- Closes the drive end of a servo motor, carries its front bearing and mounts it on the machine. Datum: mounting face and shaft axis; z runs rearward, y up, in mm.
- Machine: pilot 80 j6, 3 high; four M6 screws with washers on a 100 circle at 45°, fitted from behind.
- Shaft seal 35 × 7 at z 1.7 to 8.7, fitted from the front.
- Ball bearing 47 × 14 at z 13.5 to 27.5, fitted from behind and located both ways.
- Shaft: shoulder at z 0 for the hub that it drives. Its circlip, 27 across at z 12.3 to 13.5, lies against the bearing and is fitted from the front, before the seal.
- Stator face at z 50. Its 76.5 bore, 2 deep, sets concentricity. M5 bolts at (±37.5, ±23) reach forward to z 41; a 4 mm pin at (23, 37.5) clocks it.
- Potted end windings outside radius 24, z 35 to 49. Their heat leaves through this part.
- Loads: 893 N radial at the bearing, 20 N m about the axis.
- IP65, 40 °C ambient. 8,000 a year.

The part needs heat flow, deep pockets and a few accurate seats, so I die-cast it in A380 and machine the seats, faces, grooves and holes.

The bearing hub is 55 mm across and ends at z 33.5, 1.5 mm short of the windings. Four ribs tie it to the outer wall, which is about 4.4 mm thick at the joint.

Eight lugs, turned to 76.46 mm with the bearing seat, enter the stator bore, so the two share one axis. A circlip groove behind the bearing leaves room for a shim.

The M5 threads are 12.6 mm deep, and the bolts engage 9 mm. Core pins hollow each lobe from the flange side but stop before the threads, so the holes stay blind. A groove 1.15 mm deep squeezes a 1.5 mm O-ring by 23%.

Behind each mounting hole the body is relieved 13 mm across, because an M6 washer would otherwise foul it.

CAD program (build123d, mm):

```python
"""Front shield."""

import functools
import math
from build123d import *

FLANGE, FLANGE_T, FLANGE_CORNER = 89, 7, 3
FLANGE_PCD, FLANGE_HOLE = 100, 7
RELIEF_D, RELIEF_L = 13, 5  # in the body behind each hole, for an M6 washer
PILOT_D, PILOT_H = 80, 3  # j6
PILOT_INNER_D, PILOT_FLOOR = 72, 1.5  # the floor lies behind the shaft's shoulder, clear of a hub
FRONT_L = 50
BODY_D, BODY_FLATS = 89, 84
LOBE_FAR, LOBE_NEAR, LOBE_R, LOBE_BLEND = 37.5, 23, 6.5, 2
BODY_TOP = LOBE_FAR + LOBE_R
PAD_HALF = LOBE_NEAR + LOBE_R
PAD_TOP, PAD_CORNER = 45.2, 1.5  # for a padded outline, which this part doesn't use
FLUTES, FLUTE_R = (19.5, 22.3), 0.5  # grooves along the top and the underside
FRONT_PROUD = 0.3
STOCK = 0.5  # on machined faces
OUTER_DRAFT, CORE_DRAFT, SHORT_DRAFT = 0.65, 1.4, 3
CAST_FILLET, SMALL_FILLET = 1.2, 0.7
LEAD_IN = 0.5
M5_LEAD = (3.8, 11)
DOWEL_LEAD = (3.4, 10)
PITCH = {3: 0.5, 4: 0.7, 5: 0.8}
DRILL_POINT = 140
TIE_BOLTS = [(sx * LOBE_FAR, sy * LOBE_NEAR) for sy in (1, -1) for sx in (1, -1)]
TIE_TAP = (5, 12.6, 14)
TOP_LOBES = [(sx * LOBE_NEAR, sy * LOBE_FAR) for sy in (1, -1) for sx in (1, -1)]
DOWEL = TOP_LOBES[0]
DOWEL_D = 4
DOWEL_SEAT = 6
FACE_GROOVE_W = 2
FACE_LAND = 1.3
GROOVE_DEPTH = 1.15
SEAL_OD = 35
SEAL_W = 7
SEAL_X = PILOT_FLOOR + 0.2
FRONT_BEARING, FRONT_BEARING_X = (20, 47, 14, 28.6), 13.5  # 6204
BORE_CLIP_T, BORE_GROOVE_D, BORE_GROOVE_W = 1.75, 49.5, 1.85  # DIN 472
BEARING_SHIM = (46.9, 37, 0.5)  # DIN 988, chosen in steps of 0.1 to take up the play before the circlip
FRONT_BEARING_END = FRONT_BEARING_X + FRONT_BEARING[2]
BORE_CLIP_X = FRONT_BEARING_END + BEARING_SHIM[2]
BORE_GROOVE_END = BORE_CLIP_X + BORE_CLIP_T
REGISTER_D = 76.5
REGISTER_PLAY = 0.04
REGISTER_L, REGISTER_W, REGISTER_LEAD = 1.8, 5, 0.3
ROOM_FLATS, ROOM_DIAGONAL, ROOM_BOSS_R, ROOM_CORNER = (74.8, 78.8), 79, 7, 3  # round the end windings
LOBE_CORE_D, LOBE_CORE_OUT, LOBE_CORE_END = 7.9, 0.7, 33.6  # pins from the flange side, set out from the lobes' middles
FRONT_WALL = 6
FRONT_HUB_D, FRONT_HUB_END = 55, 33.5
SEAL_SHOULDER_D, SEAL_SHOULDER_END, BEARING_RELIEF_D = 31, 12, 40
FRONT_RIBS, RIB_T, RIB_END = 4, 2.5, 24
FRONT_GROOVE_R, FRONT_GROOVE_DEPTH = (21, 26), 7.5  # cores the hub out from the flange side


def polar(radius, angle):
    return radius * math.cos(math.radians(angle)), radius * math.sin(math.radians(angle))


def slope(angle):
    return math.tan(math.radians(angle))


FLANGE_HOLES = [polar(FLANGE_PCD / 2, 45 + 90 * k) for k in range(4)]
LOBE_CORES = [polar(math.hypot(x, y) + LOBE_CORE_OUT, math.degrees(math.atan2(y, x))) for x, y in TIE_BOLTS + TOP_LOBES]


def level(z):
    return Plane.XY.offset(z)


def facing_front(z):
    """A plane at z whose normal points toward the shaft end; x is mirrored, y stays up."""
    return Plane((0, 0, z), x_dir=(-1, 0, 0), z_dir=(0, 0, -1))


def revolved(*points):
    """A solid of revolution about z from (radius, z) corners; a third number rounds its corner."""
    with BuildPart() as solid:
        with BuildSketch(Plane.XZ) as section:
            Polygon(*[p[:2] for p in points], align=None)
            for r, z, rounding in [p for p in points if len(p) == 3]:
                fillet(section.vertices().sort_by_distance((r, z))[0], rounding)
        revolve(axis=Axis.Z)
    return solid.part


def core_pin(d, depth, draft=CORE_DRAFT):
    """The room that a round-nosed core pin leaves, from z = 0 down."""
    with BuildPart() as pin:
        add(revolved((0, 0), (d / 2, 0), (d / 2 - depth * slope(draft), -depth), (0, -depth)))
        fillet(pin.faces().sort_by(Axis.Z)[0].edges(), d / 5)
    return pin.part


def dowel_hole():
    """The room of a spring pin's hole, reamed H7 as deep as the pin goes, and drilled a little deeper."""
    ream, core = DOWEL_D / 2, DOWEL_D / 2 - 0.1
    return revolved((0, 0), (ream, 0), (ream, -DOWEL_SEAT), (core, -DOWEL_SEAT), (core, -DOWEL_SEAT - 1), (0, -DOWEL_SEAT - 1 - core / slope(DRILL_POINT / 2)))


def tapped(d, thread, depth):
    """The room of a blind tapped hole, from z = 0 down."""
    core = (d - PITCH[d]) / 2
    return revolved((0, 0), (d / 2, 0), (d / 2, -thread), (core, -thread), (core, -depth), (0, -depth - core / slope(DRILL_POINT / 2)))


def body_outline(proud=0.0, padded=False):
    """The body's section, grown by proud; padded, unused here, gives it square shoulders at the top."""
    with BuildSketch() as outline:
        Circle(BODY_D / 2 + proud)
        Rectangle(BODY_FLATS + 2 * proud, 2 * BODY_TOP - 2, mode=Mode.INTERSECT)
        RectangleRounded(2 * (PAD_HALF + proud), 2 * (BODY_TOP + proud), LOBE_R + proud)
        if padded:
            RectangleRounded(2 * (PAD_HALF + proud), PAD_TOP + proud, max(PAD_CORNER + proud, 0.5), align=(Align.CENTER, Align.MIN))
        with Locations(*TIE_BOLTS):
            Circle(LOBE_R + proud)
        roots = [v for v in outline.vertices() if abs(math.hypot(v.X, v.Y) - BODY_D / 2 - proud) < 1e-4 and abs(v.X) < BODY_FLATS / 2 + proud - 1e-3]
        fillet(roots, LOBE_BLEND - proud)
    return outline.sketch


def shield_room(grow=0.0):
    """The mouth of the room for the end windings, grown by grow: even walls, with a boss in each lobe."""
    with BuildSketch() as room:
        Rectangle(*ROOM_FLATS)
        Rectangle(ROOM_DIAGONAL, ROOM_DIAGONAL, rotation=45, mode=Mode.INTERSECT)
        with Locations(*TIE_BOLTS, *TOP_LOBES):
            Circle(ROOM_BOSS_R, mode=Mode.SUBTRACT)
        fillet(room.vertices(), ROOM_CORNER)
        if grow:
            offset(amount=grow)
    return room.sketch


def face_groove():
    """The O-ring groove that follows the room in a shield's joint face, from z = 0 down."""
    with BuildPart() as groove:
        with BuildSketch():
            add(shield_room(FACE_LAND + FACE_GROOVE_W))
            add(shield_room(FACE_LAND), mode=Mode.SUBTRACT)
        extrude(amount=-GROOVE_DEPTH)
    return groove.part


def register_lugs():
    """As cast: one on each boss of the room, from z = 0 up."""
    with BuildPart() as lugs:
        with BuildSketch():
            for x, y in TIE_BOLTS + TOP_LOBES:
                Rectangle(REGISTER_D, REGISTER_W, rotation=math.degrees(math.atan2(y, x)), align=(Align.MIN, Align.CENTER))
            Circle(REGISTER_D / 2 + STOCK + 0.1, mode=Mode.INTERSECT)
            add(shield_room(), mode=Mode.SUBTRACT)
        extrude(amount=REGISTER_L, taper=SHORT_DRAFT)
    return lugs.part


def joint_face_cut():
    """What is turned off a shield to leave its joint face at z = 0, and the register h7 above it."""
    r = (REGISTER_D - REGISTER_PLAY) / 2
    return revolved((FLANGE, 0), (r, 0), (r, REGISTER_L - REGISTER_LEAD), (r - REGISTER_LEAD, REGISTER_L), (0, REGISTER_L), (0, 2 * REGISTER_L), (FLANGE, 2 * REGISTER_L))


@functools.cache
def front_shield_casting():
    end, hub_end = FRONT_L + STOCK, FRONT_HUB_END + STOCK
    with BuildPart() as casting:
        extrude(level(FLANGE_T) * body_outline(FRONT_PROUD), amount=end - FLANGE_T, taper=OUTER_DRAFT)
        for side in (1, -1):
            with Locations(*[Location((s * x, side * (BODY_TOP + FRONT_PROUD), FLANGE_T), (side * OUTER_DRAFT, 0, 0)) for x in FLUTES for s in (1, -1)]):
                Cylinder(FLUTE_R, 2 * end, mode=Mode.SUBTRACT)
        with BuildSketch(facing_front(FLANGE_T)) as flange:
            Rectangle(FLANGE, FLANGE)
            chamfer(flange.vertices(), FLANGE_CORNER)
            fillet(flange.vertices(), CAST_FILLET)
        extrude(amount=FLANGE_T + STOCK, taper=2)
        pilot, front = PILOT_D / 2 + STOCK, -PILOT_H - STOCK
        add(revolved((0, front), (pilot - 0.1, front), (pilot, -STOCK, SMALL_FILLET), (pilot + 1, -STOCK), (pilot + 1, 0), (0, 0)))
        with BuildSketch(facing_front(FLANGE_T)):
            with Locations(*FLANGE_HOLES):
                Circle(FLANGE_HOLE / 2 - 0.3)
        extrude(amount=FLANGE_T + STOCK, taper=2, mode=Mode.SUBTRACT)

        # Each lobe is cored from both ends
        with Locations(facing_front(-STOCK - 1)), Locations(*LOBE_CORES):
            add(core_pin(LOBE_CORE_D, LOBE_CORE_END + STOCK + 1), mode=Mode.SUBTRACT)
        for places, lead in ((TIE_BOLTS, M5_LEAD), (TOP_LOBES, DOWEL_LEAD)):
            with Locations(level(end)), Locations(*places):
                add(core_pin(*lead, SHORT_DRAFT), mode=Mode.SUBTRACT)

        # The room round the hub, with ribs across it
        hub = FRONT_HUB_D / 2
        foot = hub + (hub_end - FRONT_WALL) * slope(2)
        with BuildPart(mode=Mode.SUBTRACT) as room:
            extrude(facing_front(end) * shield_room(), amount=end - FRONT_WALL, taper=CORE_DRAFT)
            add(revolved((0, FRONT_WALL), (foot, FRONT_WALL), (hub, hub_end), (0, hub_end)), mode=Mode.SUBTRACT)
            fillet(room.faces().sort_by(Axis.Z)[0].edges(), CAST_FILLET)
            with BuildSketch(level(FRONT_WALL - 1)):
                with PolarLocations(hub - 1, FRONT_RIBS, 45):
                    Rectangle(BODY_TOP - hub, RIB_T + 2 * (RIB_END - FRONT_WALL) * slope(2), align=(Align.MIN, Align.CENTER))
            extrude(amount=RIB_END - FRONT_WALL + 1, taper=2, mode=Mode.SUBTRACT)
            floor = room.edges().group_by(Axis.Z)[0].filter_by(GeomType.LINE)
            fillet([e for e in floor if abs((e % 0).dot(e.center().normalized())) > 0.9], SMALL_FILLET)

        # Cored seats of the bearing, from behind, and of the seal, from the front
        seat, seal, neck = FRONT_BEARING[1] / 2 - STOCK, SEAL_OD / 2 - STOCK, SEAL_SHOULDER_D / 2
        seal_end, relief = SEAL_X + SEAL_W - STOCK, BEARING_RELIEF_D / 2
        add(revolved((0, hub_end), (seat + 0.2, hub_end), (seat - 0.3, FRONT_BEARING_X + STOCK, SMALL_FILLET), (relief, FRONT_BEARING_X + STOCK),
                     (relief - 0.5, SEAL_SHOULDER_END, SMALL_FILLET), (neck, SEAL_SHOULDER_END), (neck + 0.2, seal_end), (seal - 0.2, seal_end, SMALL_FILLET), (seal + 0.1, PILOT_FLOOR),
                     (PILOT_INNER_D / 2 - 1, PILOT_FLOOR, CAST_FILLET), (PILOT_INNER_D / 2, front), (0, front)), mode=Mode.SUBTRACT)
        inner, outer = FRONT_GROOVE_R
        add(revolved((inner, PILOT_FLOOR), (outer, PILOT_FLOOR), (outer - 0.5, FRONT_GROOVE_DEPTH, CAST_FILLET), (inner + 0.5, FRONT_GROOVE_DEPTH, CAST_FILLET)), mode=Mode.SUBTRACT)
        with Locations(level(end)):
            add(register_lugs())
    return casting.part


pilot, seat, seal, far = PILOT_D / 2, FRONT_BEARING[1] / 2, SEAL_OD / 2, FLANGE
with BuildPart() as shield:
    add(front_shield_casting())
    # Flange face and pilot
    add(revolved((far, 0), (pilot, 0), (pilot, LEAD_IN - PILOT_H), (pilot - LEAD_IN, -PILOT_H), (0, -PILOT_H), (0, -2 * PILOT_H), (far, -2 * PILOT_H)), mode=Mode.SUBTRACT)
    # Seat of the lip seal, H8
    add(revolved((0, PILOT_FLOOR), (seal + 0.3, PILOT_FLOOR), (seal, PILOT_FLOOR + 0.8), (seal, SEAL_X + SEAL_W), (0, SEAL_X + SEAL_W)), mode=Mode.SUBTRACT)
    # Hub face, bearing seat H7 and its circlip groove
    groove, groove_start = BORE_GROOVE_D / 2, BORE_GROOVE_END - BORE_GROOVE_W
    add(revolved((0, FRONT_BEARING_X), (seat, FRONT_BEARING_X), (seat, groove_start), (groove, groove_start), (groove, BORE_GROOVE_END), (seat, BORE_GROOVE_END),
                 (seat, FRONT_HUB_END - LEAD_IN), (seat + LEAD_IN, FRONT_HUB_END), (FRONT_HUB_D / 2 + 1, FRONT_HUB_END), (FRONT_HUB_D / 2 + 1, FRONT_L), (0, FRONT_L)), mode=Mode.SUBTRACT)
    # Joint face with its register, groove and holes
    with Locations(level(FRONT_L)):
        add(joint_face_cut(), mode=Mode.SUBTRACT)
        add(face_groove(), mode=Mode.SUBTRACT)
        with Locations(*TIE_BOLTS):
            add(tapped(*TIE_TAP), mode=Mode.SUBTRACT)
        with Locations(DOWEL):
            add(dowel_hole(), mode=Mode.SUBTRACT)
    # Mounting holes, and the reliefs behind them
    with Locations(level(FLANGE_T)), Locations(*FLANGE_HOLES):
        Hole(FLANGE_HOLE / 2, FLANGE_T)
        Cylinder(RELIEF_D / 2, RELIEF_L, align=(Align.CENTER, Align.CENTER, Align.MIN), mode=Mode.SUBTRACT)

result = shield.part
```
